Below each 6 kV fuse, a conductor must link the fuse's lower clip, the transformer cable and an earthing fork. Positions are x from the cubicle's left wall and z from its foot.

- Current: 154 A.
- Insulator head: face at x 171, M12 insert at z 615. The fuse clip is bolted over the conductor there.
- Fuse: axis at x 232, cap 45 across, lower end at z 598.
- Cable: M12 lug at z 735, bolted on from the right with no access behind. It hangs straight down for 280.
- Earthing fork: swings in from the right about x 415, z 1140, and closes at z 788. Its jaws grip a width of 40 and cover x 398 to 420.
- Phases are 200 apart; keep 130 between them and 120 to earth.
- The tinning bath takes 1500.
- 240 a year.

The fork decides the section. It grips 40 mm, and the 12 mm thickness gives the cable's M12 bolt one diameter of thread, so no nut is needed behind. For the current alone it is ample: 154 A on some 310 mm² beside the bolt hole is 0.5 A/mm².

One bent bar replaces a bracket with bolted joints. From the insulator it drops to z 570, passes 22 mm under the fuse's cap, and climbs to an upright at x 410, almost below the fork's shaft. There the closed fork hangs straight down on it. The bar ends at z 800, 12 mm above the grip.

All long edges are rounded to 3 mm. The jaws ride up on them instead of catching, and the electric field at the corners is lower. Neighbouring bars keep 160 mm between them.

The inside bend radius equals the thickness. The piece is short enough for the bath, so its laps are tinned.

CAD program (CadQuery, mm):

```python
"""Fuse terminal. Carries a fuse's lower clip, and reaches round to the earthing comb, whose fork rides up on its round edges.
The cable hangs from it, with room for a straight termination and a bend of 250. square: without the round edges."""

import cadquery as cq

CLEAR = {4: 4.5, 6: 6.6, 8: 9, 10: 11, 12: 13.5, 16: 17.5}
MV_BAR = (40, 12)
MV_BAR_R = 3
SEAT_X = 41
INSULATOR_H = 130
CONTACT_X = SEAT_X + INSULATOR_H
TAIL_Z = 940
FUSE_L = 292
CAP_L = 33
FUSE_LOW_Z = TAIL_Z - FUSE_L - CAP_L
TERMINAL_X, TERMINAL_Z, TERMINAL_TOP, TERMINAL_KNEE = 410, 735, 800, (325, 570)  # the bar below a fuse: its upright, the lug on that, and its way there


def drill(d, point, depth):
    """A cylinder from point along X, to be cut away."""
    return cq.Workplane("YZ", origin=point).circle(d / 2).extrude(depth)


def folded(points, thickness, width):
    """A bar that is bent to the left along a middle line in x, z; the inside radius is one thickness."""
    points = [cq.Vector(*p) for p in points]
    ways = [(b - a).normalized() for a, b in zip(points, points[1:])]
    sides = [cq.Vector(-way.y, way.x) for way in ways]
    mitres = [sides[0], *[(m + n) * (1 / (1 + m.dot(n))) for m, n in zip(sides, sides[1:])], sides[-1]]
    right = [p - m * (thickness / 2) for p, m in zip(points, mitres)]
    left = [p + m * (thickness / 2) for p, m in zip(points, mitres)]
    bar = cq.Workplane("XZ").polyline(right + left[::-1]).close().extrude(width / 2, both=True)
    for corners, radius in ((left[1:-1], thickness), (right[1:-1], 2 * thickness)):
        for p in corners:
            bar = bar.edges("|Y").edges(cq.selectors.NearestToPointSelector((p.x, 0, p.y))).fillet(radius)
    return bar


square = False

(width, t), x = MV_BAR, CONTACT_X + MV_BAR[1] / 2
way = [(x, FUSE_LOW_Z + 20), (x, TERMINAL_KNEE[1]), TERMINAL_KNEE, (TERMINAL_X, TERMINAL_Z - 35), (TERMINAL_X, TERMINAL_TOP)]
terminal = folded(way, t, width)
if not square:
    terminal = terminal.faces("|Y").edges().filter(lambda edge: abs(edge.Length() - t) > 0.01).fillet(MV_BAR_R)
terminal = terminal.cut(drill(CLEAR[12], (CONTACT_X, 0, FUSE_LOW_Z), t))
terminal = terminal.cut(drill(12, (TERMINAL_X - t / 2, 0, TERMINAL_Z), t))

result = terminal
```
